Background: the uprights of a gantry's lifting mast are open steel tubes. Each needs its top closed so that dust and dropped screws stay out.

What it has to suit:
- Tube: 80 × 80 mm outside, 3 mm wall, outer corners of 6 mm radius, cut square.
- The tube's lower end keeps a 20 mm opening, so the top may be sealed.
- The closure must not stand out past the tube's sides, because another tube joins just below the top.
- It may rise 5 mm at most above the tube's end.
- It carries no load beyond a knock in handling, and must never work loose above people's heads.
- Painted together with the mast; 80 a year.

A plug could shake loose overhead, so the lid is a flat plate welded on the tube's end. It is S235 like the tube, laser-cut to 78 × 78 mm.

That is 1 mm inside the tube on every side. The step gives the weld a place to lie, so that it does not stand out past the 80 mm faces. The corners have a 6 mm radius, following those of the tube.

At 4 mm the plate is a little thicker than the 3 mm wall, takes the weld without burning through at its edge, and stays under the 5 mm allowed. It has no hole: the tube breathes through its lower end.

The part in FreeCAD (millimetres):

```python
"""Mast lid."""

import FreeCAD as App
import Part
from FreeCAD import Vector

LID = 4  # plates that close the tubes' ends
MAST_TUBE = (80, 80, 3)


def plate(length, width, thickness, radius):
    box = Part.makeBox(length, width, thickness, Vector(-length / 2, -width / 2, 0))
    corners = [e for e in box.Edges if e.BoundBox.ZLength > thickness / 2]
    return box.makeFillet(radius, corners)


def lid(width, height, radius):
    return plate(width - 2, height - 2, LID, radius)


cover = lid(*MAST_TUBE[:2], 2 * MAST_TUBE[2])

result = cover
Part.show(result)
```
